Datum: case centre (x), case underside (z), front face (y, rearward).
- Closes the front of a plug-in mains supply; carries inlet, lamp and exhaust fan.
- Earthed case walls: inside faces x ±37.1. 3 mm rivets at y 7.5: left z 7.5 and 20.5, right z 7.5 and 33. Floor: top z 0.9, from y 2, slotted for the fan.
- Fan: 40 square, centre x 15.8, z 20.2; bore 37.4, hub 22, set back 3. Flush 5 mm screw heads on a 32 square.
- C14 inlet: cut-out 27.5 x 20 at x −18.3, z 16.3; snaps suit 1 mm.
- Lamp: hole 4.4 at x −17.5, z 33.2.
- Top plate: underside z 39.6, open over the fan from x −4.5 to the right wall; M3 screw at x −9.6, y 5.
- Latch tongue: x −33 to −25.8, z 38.1 to 38.9; stop it after 5.8 mm to the right. Its spring lies on the left wall above z 26.6.
- Cord tug 50 N; 12 mm test finger kept off the blades; 65 °C.
- 100,000 a year.

Inlet, fan and earthing all want one stiff conducting sheet, so I stamp it from 0.91 mm galvanised steel, within reach of the inlet's snaps.

Flanges 12.5 mm deep run back along the walls for the rivets. The left one stops at z 25.6, below the latch spring. The bends are tight, 0.4 mm inside: the fan's edge comes within 0.4 mm of the flange, and a wider radius would lift it off its seat.

The guard is pierced in the same sheet: 21 cells with 1.2 mm bars, 1.8 mm at the four corners, the square cells 6.4 mm wide. About 890 mm² stays open, but only some 520 mm² of it faces the fan's 720 mm² annulus; the rest lies before the hub and outside the bore, so the guard costs the fan some pressure. A 2.2 mm dome puts the bars 5 mm from the hub.

An open slot from x −34 to −20 lets the tongue through, and its right end is the stop. A lug bent back under the top plate takes a clinched M3 nut, since 0.91 mm holds under two turns of thread.

The weak place is the web between each fan screw's countersink and the guard, 0.27 mm at the face. The die must prove it.

The part in CadQuery (millimetres):

```python
"""Front panel."""

from math import radians, tan
import cadquery as cq

WIDTH = 76
HEIGHT = 40.5
T = 0.91  # sheet, and the inside radius of the case's bends
BEND = 2 * T  # outside radius of the case's bends
DECK = HEIGHT - T  # underside of cover and top plate
OUTER = WIDTH / 2  # the frame's walls, outside
INNER = OUTER - T  # the frame's walls inside, the base's outside
GAP = 0.2
RELIEF = 1.2
WINDOW_X = -4.5
PLATE_SCREWS = [(-33, 51), (-9.6, 5)]
LUG = 5  # half width and overhang of the lugs under the top plate
CSK = 5.4
CSK_HOLE = 4.3
PANEL_R = 0.4  # inside its bends: leaves the fan's flange and the clinch nut a flat seat
FAN, FAN_X, FAN_Z, FAN_PITCH = 40, 15.8, 20.2, 32
FAN_TOP = FAN_Z + FAN / 2
DOME, DOME_H, DOME_SLOPE = 29, 2.2, 30
GRID, BAR, GUARD, GUARD_CORNER = 7.6, 1.2, 18.2, 28  # pitch, bar, half width, x + z of the cut corners
INLET_X, INLET_Z, INLET_CUT = -18.3, 16.3, (27.5, 20)
LAMP_X, LAMP_Z, LAMP_HOLE = -17.5, 33.2, 4.4
SLOT_X, SLOT_Z = (-34, -20), 37.5
WING_Y, WING_Z, WING_RIVET_Y = 12.5, 2.5, 7.5  # the panel's side flanges
WING_RIVETS = [(-1, 7.5), (-1, 20.5), (1, 7.5), (1, 33)]  # side and height
RIVET_HOLE, CLINCH = 3.1, 4.24  # the second takes the self-clinching nut
LEAF_Z = (26.6, 35.5)


def block(x0, x1, y0, y1, z0, z1):
    """A box, by its faces."""
    return cq.Workplane("XY", origin=(x0, y0, z0)).box(x1 - x0, y1 - y0, z1 - z0, centered=False)


def dome(depth):
    """The guard's dome, or the same shape `depth` under its skin."""
    slope = radians(DOME_SLOPE)
    top = DOME / 2 - depth * tan(slope / 2)
    cone = cq.Solid.makeCone(
        top + DOME_H / tan(slope), top, DOME_H, cq.Vector(FAN_X, depth, FAN_Z), cq.Vector(0, -1, 0)
    )
    return cq.Workplane(obj=cone)


def panel_openings():
    """The fan guard's 21 cells, the inlet's cut-out and the lamp's hole, in x and z."""
    square = 1.5 * GRID
    reach = DOME_H + T
    plane = cq.Workplane("XZ", origin=(0, reach, 0))
    guard = (
        plane.rect(2 * GUARD, 2 * GUARD)
        .extrude(2 * reach)
        .edges("|Y")
        .chamfer(2 * GUARD - GUARD_CORNER)
    )
    long_bars = plane.rarray(GRID, 1, 2, 1).rect(BAR, 2 * GUARD).extrude(2 * reach)
    short_bars = plane.rarray(2 * square, 1, 2, 1).rect(BAR, 2 * square + BAR).extrude(2 * reach)
    for turn in (0, 90):
        for bars in (long_bars, short_bars):
            guard = guard.cut(bars.rotate((0, 0, 0), (0, 1, 0), turn))
    guard = guard.cut(
        plane.polarArray(square * 2**0.5 + GUARD / 2, 45, 360, 4)
        .rect(GUARD, 1.5 * BAR)
        .extrude(2 * reach)
    )
    inlet = plane.center(INLET_X, INLET_Z).rect(*INLET_CUT).extrude(2 * reach).edges("|Y").fillet(1.5)
    lamp = plane.center(LAMP_X, LAMP_Z).circle(LAMP_HOLE / 2).extrude(2 * reach)
    return guard.translate((FAN_X, 0, FAN_Z)), inlet, lamp


(lug_x, lug_y), low = PLATE_SCREWS[1], DECK - BEND - 0.3
bottom, top = 2 * GAP, DECK - GAP

panel = (
    block(-INNER, INNER, 0, WING_Y, bottom, top)
    .edges("|Z and <Y")
    .fillet(PANEL_R + T)
    .cut(block(T - INNER, INNER - T, T, WING_Y, bottom, top).edges("|Z and <Y").fillet(PANEL_R))
    .union(block(WINDOW_X + GAP, INNER - BEND, 0, T, low, FAN_TOP))
    .cut(block(-OUTER, OUTER, BEND, WING_Y, 0, WING_Z))  # over the frame's floor
    .cut(block(-OUTER, 0, BEND, WING_Y, LEAF_Z[0] - 1, HEIGHT))  # under the latch
    .cut(block(*SLOT_X, 0, T, SLOT_Z, HEIGHT))
    .cut(block(lug_x - LUG - RELIEF, lug_x + LUG + RELIEF, 0, T, low, HEIGHT))
)

lug = (
    block(lug_x - LUG, lug_x + LUG, 0, lug_y + LUG, low, DECK)
    .edges("|X and <Y and >Z")
    .fillet(PANEL_R + T)
    .cut(
        block(lug_x - LUG, lug_x + LUG, T, lug_y + LUG, low, DECK - T)
        .edges("|X and <Y and >Z")
        .fillet(PANEL_R)
    )
)
panel = panel.union(lug)

panel = panel.union(dome(0)).cut(dome(T))  # the guard stands off the blades
for opening in panel_openings():
    panel = panel.cut(opening)

panel = (
    panel.copyWorkplane(cq.Workplane("XZ", origin=(FAN_X, 0, FAN_Z)))
    .rarray(FAN_PITCH, FAN_PITCH, 2, 2)
    .cskHole(CSK_HOLE, CSK, 90)
)
for s, z in WING_RIVETS:
    panel = panel.cut(
        cq.Workplane("YZ", origin=(s * OUTER, WING_RIVET_Y, z)).circle(RIVET_HOLE / 2).extrude(-s * 2 * T)
    )
panel = panel.cut(cq.Workplane("XY", origin=(lug_x, lug_y, HEIGHT)).circle(CLINCH / 2).extrude(-2 * T))

result = panel
```
